Two folding propeller blades need a carrier on top of each drone motor. Four per aircraft makes 480 a year.

Datum: the motor's top face, on its axis; x toward a blade's pivot.

- Motor: four M5 threads on a 38 mm circle, at 45° to x. A shaft head 21.96 mm across stands 4 mm up and centres the propeller.
- Blade pivots at x ±38: steel bushes 11.96 mm across, whose lower ends are at z 16, each clamped by an M6 bolt from above.
- The washer under each blade lies at z 18.
- A plate above the blades holds the bushes' upper ends and shares the load.

At 2,400 rpm each blade pulls 4 kN outward; half comes to this part. It also passes 19 N·m and the rotor's lift of 370 N. The blades must fold back close alongside each other. Sun and rain throughout.

The two blade pulls oppose each other, so the material between the pivots has to carry them. I use 7075-T6, with outline, pilot bore and both bush seats milled in one set-up, so that the blades sit evenly about the shaft.

In plan it is a bar 30 mm wide with round ends, over a 54 mm disc. The narrow bar gives the blades room to fold. A 22 mm bore centres it on the shaft's head.

The middle is hollowed to 48 mm, leaving a 6 mm floor for the screws and a 3 mm wall. Across the centre, less its two drain holes, 2 kN at the bushes' height gives about 62 MPa with bending. The lift bends it the other way: 185 N a blade, about 0.5 m out, brings some 90 N·m if the plate and the blade's own pull take none of it. That is 207 MPa of compression at the top of the wall, or 145 MPa less the pull's share; 7075-T6 yields at about 500 MPa. The drains lie low in the wall, near the neutral axis: the lift brings their edges about 160 MPa, stress concentration included.

Each bush sits 2 mm deep. Should the bolt's clamping slip, the seat takes 2,000 / (12 × 2) = 83 MPa. The M6 threads run through the 16 mm below.

Without a drain, the hollow would fill up to 12 mm deep when parked in rain, and the motor screws would stand in water. Two 4 mm holes through the 3 mm wall, on the y axis to both sides, let it out. Their middles are at z 7.5, so that they cut 0.5 mm below the floor and leave no lip. The 2 mm of water that stays over the shaft's head is thrown out when the rotor spins up.

The model, in CadQuery:

```python
"""Hub."""

import cadquery as cq

CLEAR = {3: 3.4, 4: 4.5, 5: 5.5, 6: 6.6, 8: 9}  # ISO 273 medium
SHAFT_HEAD_D = 22
BLADE_PIVOT = 38
ROOT_R = 17
HUB_H = 18
HUB_D = 54
HUB_SCREW_PCD = 38
HUB_SCREW_SEAT = 6
HUB_HOLLOW_D = 48
HUB_DRAIN_D = 4
HUB_DRAIN_Z = 7.5  # the drains cut 0.5 below the hollow's floor, so that no lip holds water
BLADE_BUSH_D = 12
BLADE_BUSH_SEAT = 2
HUB_POCKET = ROOT_R - 2

screws = (
    cq.Workplane("XY")
    .polarArray(HUB_SCREW_PCD / 2, 45, 360, 4)
    .circle(CLEAR[5] / 2)
    .extrude(HUB_SCREW_SEAT)
)

drains = (
    cq.Workplane("XZ", origin=(0, 0, HUB_DRAIN_Z))
    .workplane(offset=HUB_HOLLOW_D / 2 - 1)
    .circle(HUB_DRAIN_D / 2)
    .extrude((HUB_D - HUB_HOLLOW_D) / 2 + 2)
    .mirror("XZ", union=True)
)

piece = (
    cq.Workplane("XY")
    .slot2D(2 * BLADE_PIVOT + 2 * HUB_POCKET, 2 * HUB_POCKET)
    .extrude(HUB_H)
    .union(cq.Workplane("XY").circle(HUB_D / 2).extrude(HUB_H))
    .edges("|Z")
    .filter(lambda e: abs(e.Center().y) > 1 and abs(e.Center().x) < BLADE_PIVOT - 1)
    .fillet(8)
)

result = (
    piece
    .cut(cq.Workplane("XY").circle(SHAFT_HEAD_D / 2).extrude(HUB_H))
    .cut(cq.Workplane("XY", origin=(0, 0, HUB_SCREW_SEAT)).circle(HUB_HOLLOW_D / 2).extrude(HUB_H - HUB_SCREW_SEAT))
    .copyWorkplane(cq.Workplane("XY", origin=(0, 0, HUB_H)))
    .pushPoints([(BLADE_PIVOT, 0), (-BLADE_PIVOT, 0)])
    .cboreHole(6, BLADE_BUSH_D, BLADE_BUSH_SEAT)
    .cut(screws)
    .cut(drains)
)
```
